- One half of a round housing under a water cannon's turret. It keeps a loose coil of 8 mm cable from being snagged. A matching half without a cable exit closes the other side.
- Datum: the cannon's seat, on the slew axis.
- Above: the turret's rim, 210 mm in diameter from 98 to 112 mm high, with M5 threads at 105 mm high, at 0° and ±70° from this half's middle.
- Below: a fixed flange with bolt heads up to 26 mm high. The housing turns over them by ±100°.
- Inside: the coil, four turns, 184 mm across with the turret straight ahead. It opens and closes as the turret turns.
- The cable leaves at 0°, 82 mm high, through a grommet for a 14 mm hole.
- The flange's bolts must be reachable with the turret in place.
- Water spray; no load but knocks. 40 a year.

A closed ring couldn't come off with the turret in place, and the flange's bolts lie behind it. Hence half shells, each held by three screws.

Nothing loads the shell, so 3 mm of 5052 is ample; it rolls without cracking and stands up to spray. The blank is laser-cut with its holes, then rolled to 216 mm outside, which seats its bore on the 210 mm rim.

It reaches from 29 to 111.5 mm high. The lower edge clears the turning path over the bolt heads by 3 mm, and the coil has 13 mm of room all round with the turret straight ahead. Turned 100° the way that opens the coil, its 4 turns become 3.72 and it grows to about 197 mm across, which still leaves 6 mm.

Rolling leaves the ends of a strip straight, so I draw them that way: 170° of arc with an 8.5 mm flat at each end. The two halves then meet with a gap of under 2 mm.

CAD program (OpenSCAD, mm):

```openscad
// Cable drum.

$fn = 96;

CLEAR_5 = 5.5;

DRUM_D = 216;
DRUM_T = 3;
DRUM_Z = [29, 112];
DRUM_HOLE = 14;
DRUM_MOUTH_Z = 82;
DRUM_SCREWS_Z = 105;
DRUM_SCREWS = [-70, 0, 70];
SHELL_ARC = 85;  // half its rolled angle
SHELL_END = 8.5; // the flat at each end
SHELL_STEP = 1;  // degrees per facet

// The tip of a flat that runs on from the arc of radius r.
function flat_tip(r, hand) = [
    r * cos(SHELL_ARC) - SHELL_END * sin(SHELL_ARC),
    hand * (r * sin(SHELL_ARC) + SHELL_END * cos(SHELL_ARC))
];

// One face of the rolled sheet, from flat to flat; hand sets its direction.
function sheet_face(r, hand) = [
    flat_tip(r, -hand),
    for (a = [-SHELL_ARC : SHELL_STEP : SHELL_ARC]) r * [cos(a), hand * sin(a)],
    flat_tip(r, hand)
];

// A radial hole through the drum's wall, at height z.
module drill(d, z, depth) {
    translate([DRUM_D / 2 - depth, 0, z])
        rotate([0, 90, 0])
            cylinder(d = d, h = depth + 0.5);
}

// Half the drum, rolled, with a short flat at each end. With the shells off,
// a ring spanner reaches the flange's bolts and they lift out.
module drum_shell() {
    r = DRUM_D / 2;
    difference() {
        translate([0, 0, DRUM_Z[0]])
            linear_extrude(height = DRUM_Z[1] - 0.5 - DRUM_Z[0])
                polygon(concat(sheet_face(r, 1), sheet_face(r - DRUM_T, -1)));
        for (a = DRUM_SCREWS)
            rotate([0, 0, a])
                drill(CLEAR_5, DRUM_SCREWS_Z, DRUM_T + 1);
    }
}

difference() {
    drum_shell();
    drill(DRUM_HOLE, DRUM_MOUTH_Z, DRUM_T + 1);
}
```
